- A mower's plastic hood is opened by hand at the front corners of its skirt. This part backs such a corner from inside, so the plastic doesn't crack there.
- The hood is 4 mm thick. Its wall is nearly flat for about 250 mm back from the corner and 150 mm up from the trimmed edge.
- Fixing: 4 mm blind rivets, set from outside. The hood can be drilled to suit.
- Load: one hand, about 200 N, thousands of times.
- The same part should fit left and right.
- Rain and vibration; fingers touch its edge. 400 a year.

The plastic is stiff enough to lift by. What it lacks is resistance to a crack that starts at the edge. A thin steel sheet behind it spreads the hand's pull over a patch instead of a point.

I take 1 mm DC01, laser-cut and flat, since it only has to follow a nearly flat wall and springs to the rest. Four rivets hold it, two along the skirt's edge 123 mm apart and two higher up, so 200 N comes to about 50 N each. The outline runs 7 mm outside the rivets with corners of 7 mm radius, which leaves no sharp point for fingers or for the plastic. Left square, the cut edge itself would cut the fingers that lift the hood. So it is brushed round on both sides, to 0.3 mm, before the plate is coated; powder also runs thin on a sharp edge.

Being flat, it is turned over for the other side. Powder coat on all faces keeps rust off the hood.

The model, in build123d:

```python
"""Skirt plate. Backs the front corner of the hood's skirt, by which the hood is lifted.

On the hood's left wall x runs backward, y up and z outward. The origin lies about 680 behind the corner and 262 above the trimmed edge.
"""

import math
from build123d import *

SCREEN_T = 1
EDGE_BREAK = 0.3  # the outline is brushed round on both sides before coating, as fingers touch it
SKIRT_RIVETS = [(-662, -244), (-540, -230), (-610, -192), (-662, -200)]


def sin(degrees):
    return math.sin(math.radians(degrees))


def cos(degrees):
    return math.cos(math.radians(degrees))


def outline(corners):
    """A face through corners (u, v) or (u, v, radius)."""
    points, ends, edges = [Vector(c[0], c[1]) for c in corners], [], []
    for k, (p, c) in enumerate(zip(points, corners)):
        ends.append(blend(points[k - 1], p, points[(k + 1) % len(points)], c[2]) if len(c) > 2 and c[2] else (p, None, p))
    for before, (start, middle, end) in zip(ends[-1:] + ends, ends):
        if (start - before[2]).length > 1e-6:
            edges.append(Edge.make_line(before[2], start))
        if middle is not None:
            edges.append(Edge.make_three_point_arc(start, middle, end))
    face = Face(Wire(edges))
    return face if face.normal_at().Z > 0 else -face


def blend(before, corner, after, radius):
    """Start, middle and end of the arc that rounds a corner."""
    a, b = (before - corner).normalized(), (after - corner).normalized()
    half = a.get_angle(b) / 2
    leg = radius * cos(half) / sin(half)
    return corner + a * leg, corner + (a + b).normalized() * (radius / sin(half) - radius), corner + b * leg


def inset(corners, by):
    """The corners of an outline whose sides are moved inward."""
    points, moved = [Vector(c[0], c[1]) for c in corners], []
    hand = math.copysign(1, sum(a.cross(b).Z for a, b in zip(points, points[1:] + points[:1])))
    for k, (p, c) in enumerate(zip(points, corners)):
        a, b = (p - points[k - 1]).normalized(), (points[(k + 1) % len(points)] - p).normalized()
        q = p + Vector(-a.Y - b.Y, a.X + b.X) * (hand * by / (1 + a.dot(b)))
        radius = c[2] if len(c) > 2 else 0
        moved.append((q.X, q.Y, radius and radius - by * hand * math.copysign(1, a.cross(b).Z)))
    return moved


def holes(diameter, points):
    """Round holes in the open sketch."""
    with Locations(*points):
        Circle(diameter / 2, mode=Mode.SUBTRACT)


with BuildPart() as plate:
    with BuildSketch():
        add(outline([(u, v, 7) for u, v, _ in inset(SKIRT_RIVETS, -7)]))
        holes(4.2, SKIRT_RIVETS)
    extrude(amount=SCREEN_T / 2, both=True)
    fillet([edge for face in plate.faces().filter_by(Axis.Z) for edge in face.outer_wire().edges()], EDGE_BREAK)  # the rivets cover the holes' edges

result = plate.part
```
